In an orbital motor the rotor circles 2 mm off the motor's axis while it turns. This part passes on the turning alone to an output shaft that stays on the axis. Distances count forward from the rotor's mid-plane.

- Rotor: 4.68 thick, straight inner spline.
- Output shaft: the same spline from 39.5 to 48.5, behind it a hollow of Ø15. A floor at 51.7 with a Ø5 hole in its middle.
- Both splines: twelve teeth, module 1, 25°, minor Ø11, major Ø14.5, gaps widened by 0.16.
- The output shaft is also the motor's valve and must keep step with the rotor, so the teeth of both heads stand in line.
- A fixed plate from 2.3 to 8.3 has a Ø16 bore that the part must pass through at assembly.
- Room behind the rotor ends at −2.85.
- Torque 21 N·m in either direction, up to 2,000 rpm, in oil.
- 3,000 a year.

With 44 mm between the tooth centres, the 2 mm offset tilts the shaft by asin(2/44) = 2.6°. Straight teeth would bear on their ends at that tilt, so I crown the flanks to R25. The contact then moves only 25 × sin 2.6° = 1.1 from the middle, which keeps it inside the 4.68 mm rotor.

The shaft is turned from 20MnCr5, hobbed at both heads and case-hardened. The neck is Ø9.2, just under the tooth roots at Ø9.5, so the hob runs out freely. At 21 N·m it sees 137 N/mm² in torsion.

Nothing fixes it endways: at 54 long it floats in 54.6 of room. A Ø8 nose bears on the floor round the oil hole, and the rear end is coned so that it can rock. The tips are Ø14, so either head passes the plate's Ø16 bore.

CAD program (build123d, mm):

```python
"""Cardan shaft, built forward along z from its rear end; the rotor's mid-plane, where the brief's distances start, is at z = 2.7."""

from math import acos, cos, degrees, radians, sin, tan
from build123d import *

MODULE, TEETH, PRESSURE_ANGLE = 1, 12, 25
CROWN_R = 25
TOOTH_TIP_D, TOOTH_ROOT_D = MODULE * (TEETH + 2), MODULE * (TEETH - 2.5)
BASE_R = MODULE * TEETH / 2 * cos(radians(PRESSURE_ANGLE))
SPLINE_MINOR, SPLINE_MAJOR = 11, 14.5  # the inner splines
CARDAN_L, NECK_D, NOSE_D, CENTRE_D, CARDAN_SPAN, HEAD_Z = 54, 9.2, 8, 3, 44, 2.7
PIVOT_Z = HEAD_Z + CARDAN_SPAN
HEADS = (HEAD_Z, 2.8), (PIVOT_Z, 3.6)  # middle and half length of the cuts between the teeth


def polar(r, angle):
    return r * cos(radians(angle)), r * sin(radians(angle))


def turned(outline):
    """The solid of revolution of a list of (radius, z)."""
    with BuildPart() as body:
        with BuildSketch(Plane.XZ):
            with BuildLine():
                Polyline(outline, close=True)
            make_face()
        revolve(axis=Axis.Z)
    return body.part


def half_tooth(r, extra):
    """Half the angle that an involute tooth spans at radius r, if it is thicker by extra on the pitch circle."""
    alpha, at_r = radians(PRESSURE_ANGLE), acos(min(1, BASE_R / r))
    return 90 / TEETH + degrees(extra / (MODULE * TEETH) + tan(alpha) - alpha - tan(at_r) + at_r)


def crowned_gap(half_length):
    """The gap between two teeth of the cardan shaft, on +x; it widens toward both ends."""
    radii = TOOTH_ROOT_D / 2, SPLINE_MINOR / 2, (SPLINE_MINOR + SPLINE_MAJOR) / 4, SPLINE_MAJOR / 2
    with BuildPart() as gap:
        for z in (-half_length, 0, half_length):
            left, right = ([polar(r, side * (180 / TEETH - half_tooth(r, -z * z / CROWN_R))) for r in radii] for side in (1, -1))
            with BuildSketch(Plane.XY.offset(z)):
                with BuildLine():
                    ThreePointArc(right[0], (radii[0], 0), left[0])
                    for flank in left, right:
                        Line(flank[:2])
                        ThreePointArc(flank[1:])
                    ThreePointArc(right[-1], (radii[-1], 0), left[-1])
                make_face()
        loft()
    return gap.part


def cardan_outline():
    tip, neck, nose = TOOTH_TIP_D / 2, NECK_D / 2, NOSE_D / 2
    return [(2, 0), (tip - 0.4, 0.6), (tip, 1), (tip, HEAD_Z + 1.2), (neck, HEAD_Z + 2.2), (neck, PIVOT_Z - 3.6), (tip, PIVOT_Z - 1.2),
            (tip, PIVOT_Z + 1.2), (nose, PIVOT_Z + 4.2), (nose, CARDAN_L - 0.5), (nose - 0.5, CARDAN_L)]


with BuildPart() as cardan:
    add(turned([(0, 0), *cardan_outline(), (CENTRE_D / 2, CARDAN_L), (0, CARDAN_L - CENTRE_D / 2 / tan(radians(30)))]))
    for z, half_length in HEADS:
        gap = crowned_gap(half_length)
        with Locations((0, 0, z)), PolarLocations(0, TEETH, 180 / TEETH):
            add(gap, mode=Mode.SUBTRACT)

result = cardan.part
```
